- The job: take the drive round a right angle, from a vertical shaft to a horizontal wheel axle, inside the wheel carrier of a small floor robot. The axle must turn twice as fast as the shaft.
- Datum: the point where the two axes cross, heights upward.
- Axle pinion: 12 teeth, module 0.6, 20°, tip radius 4.32 mm, shifted by +0.3 module, lying from 4.8 to 8.8 mm out along the axle.
- Shaft: 3 mm, knurled, with a head whose upper face is at 2.8.
- Carrier: a square cavity 18.6 mm across, with its roof at 6.5. The roof takes the upward push of the mesh.
- Torque 29 mN m when the wheels slip, 172 for 2 s if they are jammed.
- Greased; hair and fine dust may get in.
- 100,000 a year.

Twice 12 teeth gives 24, set as face teeth under a disc so that one gear turns the corner. They begin at 0.6 × 24 / 2 = 7.2 mm from the axis and are 1.3 mm long, with flanks that open outward as the pinion would cut them. The disc then ends at 17.4 mm diameter, 0.6 mm clear of the cavity's sides.

The disc's underside lies 4.44 above the axle, so the pinion's tips have 0.12 mm of room. At stall the teeth see 172 / 7.85 = 22 N.

That force also pushes the gear up. A 6.2 mm hub takes it: it stands above the 1.4 mm disc and runs under the roof with 0.1 mm of play, so the disc itself never rubs. Downward the hub reaches the shaft's head, which makes the 2.92 mm press bore 3.6 mm long. Acetal suits both the sliding face and the teeth, and all teeth pull straight out of one mould half.

The model, in CadQuery:

```python
"""Turret crown.

The origin lies on the shaft's axis at the disc's underside, 4.44 above the point where the axes cross.
AXLE_Z, CARRIER_ROOF_Z, TURRET_SHAFT_Z and TURRET_CROWN_ROOT_Z are heights from the floor.
"""

import math
import cadquery as cq

WALL = 1.6  # round the shaft, in the hub
THIN = 1.4  # disc
LEAD_IN = 0.3
MODULE, PRESSURE_ANGLE, BACKLASH, PINION_SHIFT = 0.6, 20, 0.1, 0.3
TURRET_CROWN_TEETH = 24
AXLE_TEETH = 12
CROWN_FACE = 1.3
STEM_D = 3
STEM_KNURL_BORE = 2.92
WHEEL_D = 22
AXLE_Z = WHEEL_D / 2
CARRIER_ROOF_Z = 17.5
TURRET_SHAFT_Z = 13.8


def pitch_r(teeth):
    """Radius of a gear's reference line; pinions are shifted outward."""
    return MODULE * (teeth / 2 + PINION_SHIFT * (teeth <= AXLE_TEETH))


def tip_r(teeth):
    return pitch_r(teeth) + MODULE * (0.9 if teeth <= AXLE_TEETH else 1)


TURRET_CROWN_ROOT_Z = AXLE_Z + tip_r(AXLE_TEETH) + 0.12


def half_tooth(teeth, r):
    """Half the angle of an involute tooth at radius r, in radians."""
    pressure = math.radians(PRESSURE_ANGLE)
    nominal = MODULE * teeth / 2
    local = math.acos(min(nominal * math.cos(pressure) / r, 1))
    thickness = math.pi * MODULE / 2 + 2 * (pitch_r(teeth) - nominal) * math.tan(pressure) - BACKLASH / 2
    return thickness / (2 * nominal) + math.tan(pressure) - pressure - math.tan(local) + local


def crown(teeth, pinion):
    """A disc on z = 0 with face teeth under it; their flanks open outward, as the pinion generates them."""
    inner, root = MODULE * teeth / 2, tip_r(pinion) + 0.12
    sections = []
    for r in (inner, inner + CROWN_FACE):
        rolling = r * pinion / teeth
        slope = math.tan(math.acos(MODULE * pinion / 2 * math.cos(math.radians(PRESSURE_ANGLE)) / rolling))
        half = rolling * (math.pi / pinion - half_tooth(pinion, rolling)) - BACKLASH / 2
        tip = pitch_r(pinion) - 0.9 * MODULE
        corners = [
            cq.Vector(r, side * (half + (level - rolling) * slope), level - root)
            for side, level in ((-1, root), (1, root), (1, tip), (-1, tip))
        ]
        sections.append(cq.Wire.makePolygon(corners, close=True))
    tooth = cq.Solid.makeLoft(sections, True)
    ring = cq.Workplane("XY").polarArray(0, 0, 360, teeth).eachpoint(lambda loc: tooth.moved(loc))
    return cq.Workplane("XY").circle(inner + CROWN_FACE + 0.2).extrude(THIN).union(ring)


def shaft_bore(d, z0, z1):
    return (
        cq.Workplane("XZ")
        .polyline([
            (0, z0),
            (d / 2 + LEAD_IN, z0),
            (d / 2, z0 + LEAD_IN),
            (d / 2, z1 - LEAD_IN),
            (d / 2 + LEAD_IN, z1),
            (0, z1),
        ])
        .close()
        .revolve(360, (0, 0, 0), (0, 1, 0))
    )


foot, top = TURRET_SHAFT_Z - TURRET_CROWN_ROOT_Z, CARRIER_ROOF_Z - 0.1 - TURRET_CROWN_ROOT_Z
hub = cq.Workplane("XY", origin=(0, 0, foot)).circle(STEM_D / 2 + WALL).extrude(top - foot)
gear = (
    crown(TURRET_CROWN_TEETH, AXLE_TEETH)
    .union(hub)
    .cut(shaft_bore(STEM_KNURL_BORE, foot, top))
)

result = gear
```
